Each finger of a robot's gripper has an upright bar, 27 mm wide, and ahead of it a light steel angle that carries the pad; they are joined at the top, and this part ties them together lower down. From a point on the bar's centreline, the bar has 3.7 mm holes 5.7 mm forward, 5.7 mm up and 5.7 mm down, while the angle has a 4.6 mm square hole 51.3 mm forward and 24.9 mm down, in the same plane. The angle's other leg stands up from that plane, and its bend begins 57 mm forward. A stalled servo works out to 28 N square to the plane at the angle's hole, and two are needed a year, for a left and a right finger.

All three holes lie in one plane, so a flat plate will do, and a flat plate fits the left and the right finger alike. I cut it by laser from 2 mm aluminium 5052-H32, with three 3.7 mm holes for 6-32 screws.

The load bends the plate out of its plane, and most at the bar. The outline is therefore widest there and tapers toward the angle. Through the bar's two holes about 21.5 mm of width is left, a section modulus of 14.3 mm³. The moment is 28 N x 45.6 mm = 1,280 N mm, so the stress is about 90 MPa, well inside what this alloy takes.

The front edge stops 56 mm forward, so the plate lies flat and clear of the angle's bend. Two screws at the bar keep the plate from turning there, and one at the angle is enough. The corners are rounded to 5 mm because pupils handle the fingers.

CAD program (OpenSCAD, mm):

```openscad
// Finger gusset.

$fn = 96;

PITCH = 16;
SMALL_HOLE = 3.7;  // clears a 6-32 screw
RING = 8;  // radius of the circle of small holes
DIAGONAL = RING * cos(45);
SHEET = 2;
L_REACH = 18;  // outer face of an L bracket to the rosette of its other leg
SERVO_BRACKET_Z = 326;
SERVO_EAR_T = 2.5;
HORN_FACE = 18;
SERVO_Z = SERVO_BRACKET_Z + SHEET + SERVO_EAR_T;
HORN_Z = SERVO_Z - HORN_FACE;
KNUCKLE_Z = HORN_Z - L_REACH;
LINK_T = 2 * DIAGONAL;  // first rosette of the link, measured along the finger
SPINE_T = LINK_T + 2 * PITCH + RING;  // row of holes in the finger angle
SPINE_PITCH = 12.7;
GUSSET_Z = KNUCKLE_Z - 4 * PITCH;
GUSSET_SCREW_Z = KNUCKLE_Z - 7 * SPINE_PITCH;
GUSSET_OUTLINE = [[-1, 13], [-1, -13], [42, -32], [56, -32], [56, -18], [12, 13]];
GUSSET_CORNER = 5;

module small_holes(places) {
    for (p = places)
        translate(p) circle(d = SMALL_HOLE);
}

GUSSET_HOLES = [
    [DIAGONAL, DIAGONAL],
    [DIAGONAL, -DIAGONAL],
    [SPINE_T, GUSSET_SCREW_Z - GUSSET_Z]
];

module finger_gusset() {
    linear_extrude(SHEET)
        difference() {
            offset(r = GUSSET_CORNER) offset(delta = -GUSSET_CORNER)
                polygon(GUSSET_OUTLINE);
            small_holes(GUSSET_HOLES);
        }
}

finger_gusset();
```
